Acid fumes must be kept off a 13.9 mm rod that slides between the two end plates of a pump. All positions are from the pump's mid-plane, and both ends are alike. Each plate has a 20.5 mm socket that opens at 130 mm and is closed by a bush face at 136. In its wall is a groove, 22.3 mm in diameter, from 131.2 to 133.2, with a 20 x 1.5 O-ring. The plates are clamped over plastic parts that settle with time, so they may draw about 1 mm closer, and this cover must never carry the clamp load. It does not move. Two go in each pump, 1,200 a year.

The O-rings ask for a 20 mm outside diameter, which is a stock size in 304 stainless tube with a 1.5 mm wall. Its 17 mm bore clears the sliding rod by 1.5 mm all round.

The length is what matters. The bush faces are 272 mm apart and the tube is 270.5, so the plates can settle by 1.5 mm before it is pinched. If it lies hard against one end, the other end still covers its O-ring groove at full diameter.

Both ends are faced and have a slim chamfer, 1 mm long and 0.5 deep, so that they enter the O-rings without cutting them. That is all the lathe has to do. A PTFE coating protects the outside from the fumes.

The model, in OpenSCAD:

```openscad
// Rod cover tube.

$fn = 96;

SLEEVE_D = 20;
SLEEVE_WALL = 1.5;
SLEEVE_L = 270.5;  // its end play lets the PTFE settle

// A body of revolution about z, from [diameter, z] corners.
module turned(points) {
    rotate_extrude()
        polygon([for (p = points) [p[0] / 2, p[1]]]);
}

half = [
    [SLEEVE_D, SLEEVE_L / 2 - 1],
    [SLEEVE_D - 1, SLEEVE_L / 2],
    [SLEEVE_D - 2 * SLEEVE_WALL, SLEEVE_L / 2]
];

turned(concat([for (i = [len(half) - 1 : -1 : 0]) [half[i][0], -half[i][1]]], half));
```
